Last gear in the reduction of an electric window opener: it turns the chain's sprocket through a common shaft.

- Drives an 11 mm hexagon shaft with 8.9 N m, or 13.6 N m at stall, both ways at 10 rpm.
- Meshes with a 13-tooth pinion, module 1.5, 20°, profile shift +0.3, at 39.75 mm centre distance. The stage ratio is 40:13.
- From the gear's underside, which rests on the sprocket's hub, the pinion's teeth reach up to 11.2 mm. Above that height a larger wheel comes within 18 mm of the shaft's axis.
- The upper bearing's inner ring lies 12 mm up and limits the gear's lift to about 0.3 mm.
- The surrounding room is round, 63.5 mm across.
- Greased for life, indoors. Make 10,000 a year.

At 10,000 a year a press tool pays, and it forms teeth, web, hub and hexagon in one stroke. The gear is sintered steel, hardened.

It has 40 teeth of module 1.5 with a shift of −0.3, which balances the pinion's +0.3 and keeps the centre distance at 39.75 mm. The tip circle is 62.1 mm, inside the 63.5 mm room.

The teeth are 9 mm wide. At stall they carry 13.6 N m / 30 mm = 453 N, or 34 N for each mm² of width times module. Their top stays 2.2 mm below the larger wheel.

Between rim and hub the gear thins to a 4 mm web, which saves powder and weight. The hub, 15.8 mm across, rises to 11.7 mm and leaves the 0.3 mm of play under the bearing. All steps face one way, so plain punches can form them.

The model, in build123d:

```python
"""Output gear."""

import math
from build123d import *

SHIFT = 0.3
BACKLASH = 0.16
OUTPUT_MODULE = 1.5
OUTPUT_TEETH = 40
SHAFT_HEX = 11
HUB_D = 15.8
HIGH_BEARING_Z = 34.5
GEAR_Z = 22
OUTPUT_T = 9
HUB_PLAY = 0.3
OUTPUT_Z = GEAR_Z + 0.5
UP = (Align.CENTER, Align.CENTER, Align.MIN)


def discs(places, d):
    with BuildSketch() as sketch:
        with Locations(*places):
            Circle(d / 2)
    return sketch.sketch


def raised(sketch, z0, z1, taper=0):
    """The sketch drawn from z0 to z1, up or down, narrowing by the taper."""
    start = Plane(origin=(0, 0, z0), z_dir=(0, 0, z1 - z0))
    prisms = []
    for face in sketch.faces():
        with BuildPart() as feature:
            extrude(Pos(0, 0, z0) * face, abs(z1 - z0), dir=start.z_dir)
            if taper:
                draft([side for side in feature.faces() if abs(side.normal_at().Z) < 0.5], start, taper)
        prisms.append(feature.part.solid())
    return Part(prisms)


def hexagon(across_flats):
    with BuildSketch() as sketch:
        RegularPolygon(across_flats / 2, 6, major_radius=False)
    return sketch.sketch


def polar(radius, degrees):
    return Vector(radius, 0).rotate(Axis.Z, degrees)


def gear(module, teeth, shift=0, backlash=BACKLASH / 2, root_dip=0.12):
    """Involute teeth of 20 degrees, each flank in two arcs, the first tooth on +x."""
    pitch_r, pressure = module * teeth / 2, math.radians(20)
    base_r, tip_r, root_r = pitch_r * math.cos(pressure), pitch_r + module * (1 + shift), pitch_r - module * (1.25 - shift)
    involute = lambda angle: math.tan(angle) - angle
    half = (module * (math.pi / 2 + 2 * shift * math.tan(pressure)) - backlash) / (2 * pitch_r) + involute(pressure)
    half_at = lambda r: math.degrees(half - involute(math.acos(min(base_r / r, 1))))
    foot_r = root_r + root_dip * module
    radii = [foot_r + (tip_r - foot_r) * k / 4 for k in range(5)]
    with BuildSketch() as sketch:
        with BuildLine():
            for k in range(teeth):
                at, step = 360 * k / teeth, 360 / teeth
                rising, falling = ([polar(r, at + side * half_at(r)) for r in radii] for side in (-1, 1))
                for flank in (rising, falling):
                    ThreePointArc(*flank[:3])
                    ThreePointArc(*flank[2:])
                Line(rising[-1], falling[-1])
                ThreePointArc(falling[0], polar(root_r, at + step / 2), polar(foot_r, at + step - half_at(foot_r)))
        make_face()
    return sketch.sketch


HEX_BORE = SHAFT_HEX + 0.05
OUTPUT_HUB = HIGH_BEARING_Z - OUTPUT_Z - HUB_PLAY


def output_teeth():
    return gear(OUTPUT_MODULE, OUTPUT_TEETH, -SHIFT)


OUTPUT_WEB, OUTPUT_RIM_D = 4, 48

with BuildPart() as wheel:
    extrude(output_teeth(), OUTPUT_T)
    add(raised(discs([(0, 0)], OUTPUT_RIM_D), OUTPUT_WEB, OUTPUT_T), mode=Mode.SUBTRACT)
    Cylinder(HUB_D / 2, OUTPUT_HUB, align=UP)
    extrude(hexagon(HEX_BORE), OUTPUT_HUB, mode=Mode.SUBTRACT)

result = wheel.part
```
